An auger that spreads wet concrete runs in a bearing at each end. One housing should serve both ends: a hydraulic motor bolts to the left one, a cover to the right one. 300 a year.

Measured outward from the face of the 8 mm hanger plate that carries it:
- Four M8 bolts through the hanger on a 100 mm circle.
- Shaft seal 50 x 65 x 8, nearest the concrete.
- Ball bearing 40 x 80 x 18, from 17 to 35 mm. Its outer ring must be able to slide 2 mm inward.
- Motor: SAE A flange, pilot 82.55 mm and 7 mm long, two M12 screws 106.4 mm apart.
- Cover: six M6 screws on a 110 mm circle.

A stalled auger pushes endwise with about 4.5 kN.

Everything here is round and shares one axis, so it is turned from S235 hollow bar, drilled and tapped, then zinc plated.

The length is 42 mm. The motor's 7 mm pilot then ends at 35 mm, exactly at the bearing's outer face, and holds the ring against outward thrust. The bore steps down from 82.6 mm for the pilot to 80 for the bearing and 65 for the seal.

The 80 mm bore starts at 15 mm, 2 mm behind the bearing, which gives the ring its slide. After that a shoulder 7.5 mm wide stops it.

The bore's diameter must let the ring slide too. At 80.00 mm, the largest size of the ring itself, the ring could stick, since 8 µm of zinc takes another 0.016 mm off the bore. So this bore is turned to 80.03 to 80.06 mm, measured before plating, and drawn in the middle, at 80.045; that leaves the ring at least 0.01 mm of play.

Both outer hole patterns are in every housing, so there is one part to stock. The M12 threads settle the diameter: at 130 mm they keep 5.8 mm of wall outside and about the same inside. The M6 threads sit between them, at 30 degrees and on.

The model, in build123d:

```python
"""Auger housing."""

import math
from build123d import *

SAE_PILOT, SAE_BOLTS = 82.55, 106.4  # SAE A flange
HOUSING_D, HOUSING_L, HOUSING_PCD, COVER_PCD, SEAT_AT, SEAT_L, END_FLOAT = 130, 42, 100, 110, 17, 18, 2  # bearing 6208; its outer ring may slide
THREAD = {3: 0.5, 4: 0.7, 5: 0.8, 6: 1, 8: 1.25, 10: 1.5, 12: 1.75, 16: 2, 20: 2.5, 24: 3}
ADD = Mode.ADD
CUT = Mode.SUBTRACT
PLANES = {"x": Plane.YZ, "y": Plane.XZ, "z": Plane.XY}


def sin(angle):
    return math.sin(math.radians(angle))


def cos(angle):
    return math.cos(math.radians(angle))


def ring(diameter, count, start=0, about=(0, 0)):
    return [(about[0] + diameter / 2 * cos(start + 360 * k / count), about[1] + diameter / 2 * sin(start + 360 * k / count)) for k in range(count)]


def sweep_sketch(draw, axis, start, end, mode):
    """Extrudes what draw() sketches. axis: "x" (sketch in y, z), "y" (in x, z), "z" (in x, y) or a plane."""
    base = PLANES[axis] if isinstance(axis, str) else axis
    way = Vector(0, 1, 0) if isinstance(axis, str) and axis == "y" else base.z_dir
    with BuildSketch(Plane(base.origin + way * start, x_dir=base.x_dir, z_dir=base.z_dir)) as sketch:
        draw(sketch)
    extrude(sketch.sketch, amount=end - start, dir=way, mode=mode)


def boss(axis, diameter, spots, start, end, mode=ADD):
    def draw(sketch):
        for spot in spots:
            add(Pos(*spot) * Face(Wire.make_circle(diameter / 2)))
    sweep_sketch(draw, axis, start, end, mode)


def holes(axis, diameter, spots, start, end):
    boss(axis, diameter, spots, start, end, CUT)


def tapped(axis, size, spots, face, depth, pitch=None, beyond=None):
    """Blind threads; depth has the sign of the way in. The core hole goes three pitches further."""
    pitch = pitch or THREAD[size]
    holes(axis, size, spots, face, face + depth)
    holes(axis, round(size - pitch + 0.01, 1), spots, face, face + depth + math.copysign(beyond or 3 * pitch, depth))


def turned(profile, mode=ADD):
    """A body of revolution about z, from corners (radius, z); a third number is a corner's radius."""
    with BuildSketch(Plane.XZ) as sketch:
        Polygon(*[c[:2] for c in profile], align=None)
        for c in profile:
            if c[2:]:
                fillet(sketch.vertices().sort_by_distance((*c[:2], 0))[0], c[2])
    revolve(sketch.sketch, Axis.Z, mode=mode)


r, seat, pilot = HOUSING_D / 2, SEAT_AT + SEAT_L, SAE_PILOT / 2 + 0.025
slide = 80.045 / 2  # 80.03 to 80.06 before plating, so that the outer ring slides
with BuildPart() as housing:
    turned([(33, 0), (r - 1, 0), (r, 1), (r, HOUSING_L - 1), (r - 1, HOUSING_L), (pilot + 0.5, HOUSING_L), (pilot, HOUSING_L - 0.5), (pilot, seat), (slide, seat), (slide, SEAT_AT - END_FLOAT), (32.5, SEAT_AT - END_FLOAT), (32.5, 0.5)])
    tapped("z", 8, ring(HOUSING_PCD, 4, 45), 0, 16)
    tapped("z", 12, ring(SAE_BOLTS, 2), HOUSING_L, -20)
    tapped("z", 6, ring(COVER_PCD, 6, 30), HOUSING_L, -12)

result = housing.part
```
